Design the pull rod of a spring counterbalance for a heavy robot arm. It joins the piston inside the cylinder to the eye on the moving arm.

From the piston's front face as datum:
- the piston has an M33 × 2 thread, open at both ends, 54 mm long
- the eye's end face lies 579 mm ahead; its M33 × 2 thread is 45 mm deep
- between them the rod slides 206 mm in two plain bushes with a 40.03 mm bore; its last 63 mm before the eye never enters them

Duty and conditions:
- pull from 22 to 44 kN and back with each swing of the arm
- the springs may press 5 mm off-centre, which bends the rod at the piston with 220 N m
- both joints must stay tight under that changing load
- foam dust outside, no regular greasing

1,500 pieces a year.

Both joints are drawn up against a shoulder, so the threads stay preloaded while the pull swings between 22 and 44 kN. The body is 39.96 mm across and 579 mm long, exactly the distance between the two faces. A stub of 38 mm stands out at each end: 33 mm of M33 × 2 and a 5 mm relief, 29 mm across, that lets the thread run out before the shoulder.

That relief is the weakest section. Pull gives 44,000 / 661 = 67 MPa and bending 220,000 / 2,394 = 92 MPa, so every swing adds up to 160 MPa to the preload. At the piston, the shoulder bears on a ring from 34 to 39 mm across. To keep it shut all round, the preload must beat the pull of 44 kN and the 220,000 × 284 / 2,438 = 26 kN by which bending lightens one side, so 70 kN. Tightened to 600 N m, each joint has about 110 kN at a friction of 0.14. That is 110,000 / 661 = 166 MPa, and 326 MPa with the load. This calls for a tempered steel, 42CrMo4, which yields at some 650 MPa in this size.

A changing load starts cracks in sharp inner corners, so those of both reliefs have a radius of 1 mm.

The body runs in dry bushes with 0.07 mm of play. It is ground, hard-chromed and polished to size there, against wear and dust. The threads are masked from the chrome. Everything but two flats is round and on one axis, so the rod is turned on the centre from bar. Without the flats, nothing would hold it against the 600 N m. They are milled 32 mm across and 20 mm long, starting 10 mm behind the eye's shoulder, where they never reach the bushes at work. They leave 1,124 mm², well over the relief's 661. Their inner corners may stay sharp, as the pull swings by only 22,000 / 1,124 = 20 MPa there. Their edges are deburred, as the bushes slide on over them in assembly.

CAD program (build123d, mm):

```python
"""Balancer rod. z runs toward the eye from the rod's end in the piston, whose front face is at z = 38."""

import math
from typing import NamedTuple
from build123d import *

LEAD_IN = 0.5
EASY = -0.04


class Seat(NamedTuple):
    """A milled face, bore or slot: its floor lies on the plane, and it is cleared to depth above it."""
    plane: Plane
    d: float
    depth: float
    length: float = 0
    points: tuple = ((0, 0),)
    fit: bool = False


def outline(points):
    """A face through (x, y) or (x, y, corner radius)."""
    with BuildSketch() as face:
        Polygon(*[p[:2] for p in points], align=None)
        for x, y, radius in (p for p in points if len(p) > 2):
            fillet(face.vertices().sort_by_distance((x, y, 0))[0], radius)
    return face.sketch


def slot(d, length=0):
    with BuildSketch() as face:
        SlotCenterToCenter(length, d) if length else Circle(d / 2)
    return face.sketch


def boss(plane, d, height, length=0, mode=Mode.ADD, draft=0):
    """A round or oblong boss that stands on the plane, and narrows by its draft."""
    if not draft:
        return extrude(plane * slot(d, length), height, dir=plane.z_dir, mode=mode)
    top = d - 2 * height * math.tan(math.radians(draft))
    if length:
        return loft([plane * slot(d, length), plane.offset(height) * slot(top, length)], ruled=True, mode=mode)
    return turned([(0, 0), (d / 2, 0), (top / 2, height), (0, height)], plane, mode)


def turned(points, plane=Plane.XY, mode=Mode.ADD):
    """Revolves (radius, height) about the plane's normal."""
    side = Plane(plane.origin, x_dir=plane.x_dir, z_dir=-plane.y_dir)
    return revolve(side * outline(points), Axis(plane.origin, plane.z_dir), mode=mode)


def contour(steps, side):
    """[z, d, z, d, ..., z] as (radius, z), with a lead-in on each edge; a pair for d is a cone, and side is 1 outside and -1 in a bore."""
    zs, points = steps[::2], []
    radii = [(d[0] / 2, d[1] / 2) if isinstance(d, tuple) else (d / 2, d / 2) for d in steps[1::2]]
    for k, (low, high) in enumerate(radii):
        for r, z, other, way in ((low, zs[k], k - 1, 1), (high, zs[k + 1], k + 1, -1)):
            rise = 0 if low != high else side * (r - radii[other][way > 0]) if 0 <= other < len(radii) else math.inf
            points += [(r - side * LEAD_IN, z), (r, z + way * LEAD_IN)][::way] if rise > LEAD_IN else [(r, z + way * (rise > 0))]
    return list(dict.fromkeys(points))


def stepped(outside, inside=None):
    """A turned body along z."""
    turned(contour(outside, 1) + (contour(inside, -1)[::-1] if inside else [(0, outside[-1]), (0, outside[0])]))


def machine(features):
    """Cuts seats and holes. Threads are plain, at the major diameter."""
    for f in features:
        with BuildPart(mode=Mode.PRIVATE) as tool:
            if isinstance(f, Seat):
                boss(Plane.XY, f.d, f.depth + 1, f.length)
            else:
                mouth = [(f.d / 2, -f.thread), (f.m / 2, -f.thread), (f.m / 2, 0.5)] if f.m else [(f.d / 2, 0.5)]
                turned([(0, 0.5), (0, -f.depth - 0.3 * f.d), (f.d / 2, -f.depth), *mouth])
        add([f.plane.location * Pos(*p) * tool.part for p in f.points], mode=Mode.SUBTRACT)


ROD_D = 40
ROD_THREAD = 33
ROD = [0, ROD_THREAD, 33, 29, 38, ROD_D + EASY, 617, 29, 622, ROD_THREAD, 655]  # M33 x 2 at both ends, drawn against the shoulders with thread lock
RELIEF_RADIUS = 1  # in the reliefs' corners, against cracks
FLATS, FLAT_LENGTH, FLAT_SETBACK = 32, 20, 10  # for a spanner, set back from the eye's shoulder and clear of the bushes
ROD_FLATS = [Seat(Plane((side * FLATS / 2, 0, ROD[6] - FLAT_SETBACK - FLAT_LENGTH / 2), x_dir=(0, 1, 0), z_dir=(side, 0, 0)), FLAT_LENGTH, (ROD_D - FLATS) / 2, ROD_D)
             for side in (1, -1)]
outside = ROD
inside = None
cuts = ROD_FLATS

with BuildPart() as piece:
    stepped(outside, inside)
    fillet([e for e in piece.edges().filter_by(GeomType.CIRCLE) if e.radius < ROD[3] / 2 + 0.1], RELIEF_RADIUS)
    machine(cuts)

result = piece.part
```
